Design the floor and back wall, in one, of a sealed electronics box on an outdoor robot. The other walls are 2 mm aluminium, welded on: the box is 484 mm wide between its end walls, 383 mm deep and 384 mm high.

Datum is the middle of the lower rear edge.
- The robot's deck has M6 nuts 22 and 348 mm forward, 210 mm to each side. Under the units it is cut out, which leaves room for nuts and screw ends below your floor: from 31 to 204 mm and from 232 to 360 mm forward, 196 mm to each side. A web from 28 mm right to 4 mm left parts the front opening.
- A water tank's shelf hangs on the back by three M5 screws, 163 mm up, in the middle and 200 mm to each side. It brings about 200 N.
- A 10 mm motor cable leaves through an M16 gland in the back, 90 mm left and 72 mm up.
- Twelve electrical units stand on the floor and three on the back, each on two M4 screws; a circuit board hangs on four M3 standoffs. Their layout comes separately.

The units shed their heat into your part. The box is to reach IP54. 200 a year.

Heat and welding both point to aluminium: 5052 conducts well, bends without cracking and welds to the other walls. Floor and back are one sheet with a single bend, so there is no seam along the lower rear edge to seal.

The sheet is 3 mm, thicker than the 2 mm walls, because it carries the units and the tank's shelf and spreads the heat. The shelf's 200 N pulls down along the back, in the plane of the sheet, where it is stiff. The bend has a 4 mm inside radius.

All holes are laser-cut in the flat. Four of 7 mm take the M6 feet and three of 6.6 mm the shelf's M5 screws. The gland's hole is 16.3 mm.

M4 threads would be weak in 3 mm aluminium, so thirty 5.4 mm holes take pressed-in nuts, and four of 4.2 mm the board's standoffs. These go in after the welded box is anodised.

The nuts and standoffs are open right through, and the feet's and the shelf's holes are wider than their screws. With dry screws nothing would seal these 41 holes, and the box would miss IP54. So each screw goes in with sealant on its thread and under its head: a non-setting polyurethane jointing compound, which doesn't attack aluminium and lets the screw out again. It must be free of silicone, whose vapour can foul the contacts of the relays in the box. Whoever changes a unit cleans its screws and seals them afresh.

The model, in OpenSCAD:

```openscad
// Electronics tray. Floor and back of the electronics box. It spreads the units' heat, and carries the front of the tank's shelf.
//
// The origin is the robot's, on the ground under the middle of its rear axle; forward is -y and left is +x. The brief's datum lies at (0, -352, 378).

$fn = 96;
eps = 0.1;

PLATE_T = 3;
DECK_Z = 375;
DECK_TOP = DECK_Z + PLATE_T;
CLINCH_HOLE_M3 = 4.2;
CLINCH_HOLE_M4 = 5.4;
SHELF_BOLTS = [for (x = [-200, 0, 200]) [x, 541]];
TRAY_HALF = 242;
TRAY_BACK = -352;
TRAY_FRONT = -735;
TRAY_TOP = 762;
TRAY_FACE = TRAY_BACK - PLATE_T;
TRAY_FLOOR = DECK_TOP + PLATE_T;
BEND_R = 4;  // inside
FOOT_BOLTS = [for (x = [-210, 210], y = [-700, -374]) [x, y]];
CONTROLLER_AT = [-148, 665];
CONTROLLER_HOLES = [for (x = [-60, 60], y = [-45, 45]) [x, y]];
COMPUTER = [150, 120, 55];
ROUTER = [90, 60, 25];
SAFETY_RELAY = [75, 90, 62];
INERTIAL_UNIT = [40, 36, 16];
TRACTION_DRIVER = [140, 95, 35];
MOTOR_DRIVER = [72, 56, 28];
CONVERTER = [76, 64, 32];
FUSE_BLOCK = [76, 76, 34];
CONTACTOR = [56, 48, 58];
PRECHARGE = [60, 40, 30];
CHARGE_RELAY = [64, 44, 40];
// x, z on the tray's back
COMPUTER_AT = [-15, 645];
ROUTER_AT = [83, 675];
RELAY_AT = [168, 675];
// x, y on the tray's floor
TRACTION_AT = [-28, -468];
INERTIAL_AT = [-38, -655];
FUSE_AT = [63, -490];
CONTACTOR_AT = [128, -490];
PRECHARGE_AT = [104, -655];
CHARGE_RELAY_AT = [176, -430];
DRIVERS_AT = [[165, -655], [-165, -655], [-110, -490], [-185, -490]];
CONVERTERS_AT = [[35, -655], [-95, -655]];
ROLLER_GLAND_AT = [90, 450];
ROLLER_GLAND_THREAD = 16;

// The two screw holes of a cased unit that lies along v.
function ears(size, at) = [for (s = [1, -1]) [at[0], at[1] + s * (size[0] / 2 + 7)]];

function arc(centre, r, from, to, steps = 24) =
    [for (i = [0:steps]) let (a = from + (to - from) * i / steps) centre + r * [cos(a), sin(a)]];

DECK_UNITS = concat(
    [
        [TRACTION_DRIVER, TRACTION_AT],
        [INERTIAL_UNIT, INERTIAL_AT],
        [FUSE_BLOCK, FUSE_AT],
        [CONTACTOR, CONTACTOR_AT],
        [PRECHARGE, PRECHARGE_AT],
        [CHARGE_RELAY, CHARGE_RELAY_AT]
    ],
    [for (at = DRIVERS_AT) [MOTOR_DRIVER, at]],
    [for (at = CONVERTERS_AT) [CONVERTER, at]]
);
TRAY_UNITS = [[COMPUTER, COMPUTER_AT], [ROUTER, ROUTER_AT], [SAFETY_RELAY, RELAY_AT]];
DECK_SCREWS = [for (unit = DECK_UNITS) for (spot = ears(unit[0], unit[1])) spot];
TRAY_SCREWS = [for (unit = TRAY_UNITS) for (spot = ears(unit[0], unit[1])) spot];
STANDOFFS = [for (hole = CONTROLLER_HOLES) CONTROLLER_AT + hole];

// The section of the bent sheet, in y and z.
module section() {
    bend = [TRAY_FACE - BEND_R, TRAY_FLOOR + BEND_R];
    polygon(concat(
        [[TRAY_FRONT, DECK_TOP]],
        arc(bend, BEND_R + PLATE_T, -90, 0),
        [[TRAY_BACK, TRAY_TOP], [TRAY_FACE, TRAY_TOP]],
        arc(bend, BEND_R, 0, -90),
        [[TRAY_FRONT, TRAY_FLOOR]]
    ));
}

module rods(d, spots) {
    for (spot = spots)
        translate([spot[0], spot[1], -eps])
            cylinder(d = d, h = PLATE_T + 2 * eps);
}

module floor_holes(d, spots) {
    translate([0, 0, DECK_TOP])
        rods(d, spots);
}

module back_holes(d, spots) {
    translate([0, TRAY_BACK, 0])
        rotate([90, 0, 0])
            rods(d, spots);
}

difference() {
    rotate([90, 0, 90])
        linear_extrude(height = 2 * TRAY_HALF, center = true)
            section();

    // The gland seals its own hole; all other holes are sealed by their screws, which are set in silicone-free sealant
    floor_holes(7, FOOT_BOLTS);
    floor_holes(CLINCH_HOLE_M4, DECK_SCREWS);
    back_holes(ROLLER_GLAND_THREAD + 0.3, [ROLLER_GLAND_AT]);
    back_holes(6.6, SHELF_BOLTS);
    back_holes(CLINCH_HOLE_M4, TRAY_SCREWS);
    back_holes(CLINCH_HOLE_M3, STANDOFFS);
}
```
